This piece closes the vacuum chamber of a soft gripper and hangs it on its stem. Measure up from the seam with the silicone finger cup below.

The cup offers a socket 41 mm across and 8 mm deep, with a rim 42.6 mm outside. Its thin cone needs backing against the vacuum.

A brass insert with an M10 × 1 thread must be held on the axis, from 5 to 14 mm up. It is 13 mm across, with a hexagonal flange 16 mm across flats between 10 and 12 mm. The stem's 10 mm nose enters from above. Its flat shoulder, 11.4 mm across, stops at 16.5 mm and must seal against your part.

Hose fittings pass over the top: beyond 6 mm from the axis, stay below 17.5 mm.

Loads are 60 kPa of vacuum with peaks of 80 kPa, 20 kPa of pressure, 3 N of payload and 1 N m when the stem is tightened. Yearly need: 5,000.

The cap has to hold metal, seal on a shoulder and bond to silicone, so it is silicone too, compression moulded round the primed insert.

A boss 14 mm across rises to 17 mm. The shoulder stops at 16.5 mm, so it squeezes the 3 mm lip above the insert by 0.5 mm, and the fittings still clear by 0.5 mm. The mouth narrows from 10.4 to 10 mm, which lets the nose through.

Rubber closes round the insert's flange and keys it against pulling out. The primed bond takes the 1 N m, at about 0.3 MPa of shear. The flats can't do so alone: they would press on the rubber with about 8 MPa, and turn in it. A collar 22 mm across supports its lower part.

The roof is 5 mm thick and the wall about 4 mm, to stand the vacuum. The wall continues below the seam as an 8 mm tongue that backs the cup's cone. It is 40.7 mm across at the seam and 40.4 mm at its end, leaving room for adhesive. The bore has 2° of draft, so the core pulls straight out.

The model, in CadQuery:

```python
"""Cap. Upper wall, roof and boss, moulded over the thread insert. Origin in the seam."""

import math
import cadquery as cq

HEIGHT = 58
EDGE_R = 0.5
WAIST_D, SEAM_Z = 42, 41
ROOF_D, ROOF_Z, ROOF_R = 40, 56, 4
LEDGE = 0.3
BOSS_D, MOUTH_D = 14, 10
SOCKET_D, TONGUE_L = 41, 8  # stepped seam; the tongue backs the cone against the vacuum
TONGUE_PLAY, GLUE_GAP = 0.15, 0.3  # at the tongue's root and at its end
CAP_BORE, CAP_DRAFT, CAP_R = 34, 2, 1.2
ROOF_T, COLLAR_D, COLLAR_L = 5, 22, 4
THROAT_D = 10.4  # where the mould's pin shuts on the insert
LIP_T, LIP_SQUEEZE = 3, 0.5  # the boss seals on the stem's shoulder once the nose is seated in the insert
INSERT_D = 13
FLOOR_T = 1.5
FLANGE_AF, FLANGE_Z, FLANGE_T = 16, 5, 2  # keys it against pulling out, and helps the bond against turning
NOSE_L = 10
BREAK, LEAD = 0.3, 0.6  # chamfers on the insert's edges and on the tongue's end
CAP_H = HEIGHT - SEAM_Z
INSERT_L = FLOOR_T + NOSE_L - (LIP_T - LIP_SQUEEZE)
INSERT_Z = CAP_H - LIP_T - INSERT_L
COLLAR_Z = ROOF_Z - SEAM_Z - ROOF_T - COLLAR_L


def corners(af):
    """Radius over the corners of a hexagon."""
    return af / 2 / math.cos(math.radians(30))


def at(*points):
    """Filter for a sketch's corners at these points."""
    return lambda v: any(math.dist((v.X, v.Y), p) < 0.01 for p in points)


def cap_r(z):
    """Radius of the cap's wall, z above the seam."""
    return WAIST_D / 2 - (WAIST_D - ROOF_D) / 2 * z / (ROOF_Z - SEAM_Z)


def insert_blank():
    flange = cq.Workplane("XY").workplane(offset=FLANGE_Z).polygon(6, 2 * corners(FLANGE_AF)).extrude(FLANGE_T)
    return (
        cq.Workplane("XY")
        .circle(INSERT_D / 2)
        .extrude(INSERT_L)
        .faces("|Z")
        .edges()
        .chamfer(BREAK)
        .union(flange)
    )


roof_z = ROOF_Z - SEAM_Z
line_z = roof_z - ROOF_R
ceiling_z = roof_z - ROOF_T
tongue = [(SOCKET_D / 2 - GLUE_GAP, -TONGUE_L), (SOCKET_D / 2 - TONGUE_PLAY, 0)]
collar = [(COLLAR_D / 2, COLLAR_Z), (COLLAR_D / 2, ceiling_z)]
ceiling = (CAP_BORE / 2 - (ceiling_z + TONGUE_L) * math.tan(math.radians(CAP_DRAFT)), ceiling_z)
crown = (cap_r(roof_z) - LEDGE, roof_z)
wall = (
    cq.Sketch()
    .polygon([
        (0, COLLAR_Z), *collar, ceiling, (CAP_BORE / 2, -TONGUE_L), *tongue,
        (cap_r(0), 0), (cap_r(line_z), line_z), (cap_r(line_z) - LEDGE, line_z), crown,
        (BOSS_D / 2, roof_z), (BOSS_D / 2, CAP_H), (0, CAP_H), (0, COLLAR_Z),
    ])
    .vertices().filter(at(crown)).fillet(ROOF_R).reset()
    .vertices().filter(at(ceiling, *collar)).fillet(CAP_R).reset()
    .vertices().filter(at((BOSS_D / 2, CAP_H))).fillet(EDGE_R).reset()
    .vertices().filter(at(tongue[0])).chamfer(LEAD).reset()
)
cap = cq.Workplane("XZ").placeSketch(wall).revolve(360, (0, 0, 0), (0, 1, 0))

# Room for the insert, and the mouth above it
mouth = cq.Workplane(obj=cq.Solid.makeCone(THROAT_D / 2, MOUTH_D / 2, LIP_T)).translate((0, 0, CAP_H - LIP_T))
cap = cap.cut(insert_blank().translate((0, 0, INSERT_Z))).cut(mouth)

result = cap
```
